- Hollow shaft in a robot's wrist: takes the last axis's drive from a tube and turns a mitre gear. Another shaft, 15 mm thick, runs inside it at its own speed.
- Datum: the apex of the mitre gears; distances along the shaft.
- Mitre gear: 35 mm bore, 36 to 58 mm, 8 mm key.
- Two ball bearings, 40 × 90 × 23 mm, from 94 and from 167 mm.
- Lip seal on 40 mm at 193 to 201 mm, with gear oil on one side.
- From 206 to 355 mm it passes through a sleeve with a 38 mm bore, turning separately.
- The driving tube's 35 mm socket covers 358 to 397 mm and has an 8 mm slot.
- Inner shaft: needle bearings 15 × 21 × 16 mm and a 15 × 24 × 7 mm seal.
- The inner shaft's bronze thrust washers, 15 × 30 × 2 mm, run on the hollow shaft's end faces, at 36 and 395 mm.
- 25 N m at peak, 3,000 rpm.
- 1,500 a year.

The 38 mm sleeve outside and the 15 mm shaft inside leave a narrow ring of room. I make the long part 34.9 mm outside and 19 mm inside: about 1.5 mm clear of the sleeve, 2 mm clear of the inner shaft, and a slip fit in the driving tube.

Both bearing seats are 40.015 mm, with a 48 mm collar from 117 to 167 mm between them. The gear seat is 35.04 mm, a press fit, and the key backs it up. The second 40 mm seat runs on to 204 mm, so the lip seal has its track on the same ground diameter. The seal is pushed on from the far end, and a square shoulder at 204 mm, 2.6 mm high, would cut its lip. So the seat ends in a smooth cone, at 30° to the axis, from 40 down to 37 mm over the last 2.6 mm. Its small end is narrower than the unstretched lip, and it begins at 201.4 mm, just clear of the seal.

At each end the bore opens to 21 mm for a needle bearing, and at the far end to 24 mm for the small seal. That leaves 4 mm of wall under the keyways, and 2.5 mm where the far one overlaps the seal, so I choose 42CrMo4. It also hardens locally under the seal, where 3,000 rpm would wear a soft shaft. It is turned from thick tube, keywayed, hardened and then ground.

The model, in FreeCAD:

```python
"""A6 input shaft."""

import math
import FreeCAD as App
import Part
from FreeCAD import Vector

BEARING_FIT = 0.015
TIGHT = 0.04
LARGE_MITRE_BORE = 35
LARGE_MITRE_BACK = 58
KEY_SUNK = {5: 3, 8: 3, 10: 5}
SLEEVE_FROM = 36
INPUT_BEARING = (90, 40, 23)
SHAFT_SEAL = (24, 15, 7)
INPUT_BEARINGS = (94, 167)


def spin(section):
    """Revolves (radius, height) points about the z axis."""
    points = [Vector(r, 0, z) for r, z in section]
    face = Part.Face(Part.makePolygon(points + points[:1]))
    return face.revolve(Vector(0, 0, 0), Vector(0, 0, 1), 360)


def stepped(steps, bore, edge=0.5):
    """The section of a shaft of (diameter, from, to) steps with chamfered ends; bore is such steps too."""
    outside = [(d / 2, z) for d, *span in steps for z in span]
    inside = [(d / 2, z) for d, *span in bore for z in span]

    def broken(points, way):
        (r0, z0), (r1, z1) = points[0], points[-1]
        return [(r0 + way * edge, z0), (r0, z0 + edge), *points[1:-1], (r1, z1 - edge), (r1 + way * edge, z1)]
    return broken(outside, -1) + broken(inside, 1)[::-1]


def key_slot(seat):
    """What is cut away for a key: a round-ended slot along z, open outwards along x."""
    z, d, width, length = seat
    x, r = d / 2 - KEY_SUNK[width], width / 2
    low, high = z - length / 2, z + length / 2
    a, b = Vector(x, -r, low + r), Vector(x, -r, high - r)
    c, e = Vector(x, r, high - r), Vector(x, r, low + r)
    outline = Part.Wire([
        Part.LineSegment(a, b).toShape(),
        Part.Arc(b, Vector(x, 0, high), c).toShape(),
        Part.LineSegment(c, e).toShape(),
        Part.Arc(e, Vector(x, 0, low), a).toShape(),
    ])
    return Part.Face(outline).extrude(Vector(10, 0, 0))


INPUT_END = 395
SEAL_ROOM = SHAFT_SEAL[2] + 0.5
GEAR_KEY = (47, 35, 8, 16)
GEAR_SEAT = (LARGE_MITRE_BORE + TIGHT, SLEEVE_FROM, LARGE_MITRE_BACK)
INPUT_SEATS = [GEAR_SEAT, (40 + BEARING_FIT, 58, INPUT_BEARINGS[0] + INPUT_BEARING[2]), (40 + BEARING_FIT, INPUT_BEARINGS[1], 204)]
SEAL_LEAD_D, SEAL_LEAD_ANGLE = 37, 30


def led_in(section):
    """A cone at the end of the second bearing seat opens the lip of the seal as it is pushed on."""
    small, slope = SEAL_LEAD_D / 2, math.tan(math.radians(SEAL_LEAD_ANGLE))
    points = []
    for r, z in section:
        if z == INPUT_SEATS[2][2] and r > small:
            points += [(r, z - (r - small) / slope), (small, z)]
        else:
            points.append((r, z))
    return points


steps = [
    *INPUT_SEATS[:2],
    (48, INPUT_SEATS[1][2], INPUT_BEARINGS[1]),
    INPUT_SEATS[2],
    (34.9, INPUT_SEATS[2][2], INPUT_END),
]
bore = [
    (21, SLEEVE_FROM, 52),
    (19, 52, INPUT_END - 24),
    (21, INPUT_END - 24, INPUT_END - SEAL_ROOM),
    (SHAFT_SEAL[0], INPUT_END - SEAL_ROOM, INPUT_END),
]

shaft = spin(led_in(stepped(steps, bore, 0.8)))
for seat in (GEAR_KEY, (378, 35, 8, 25)):
    shaft = shaft.cut(key_slot(seat))

result = shaft
Part.show(result)
```
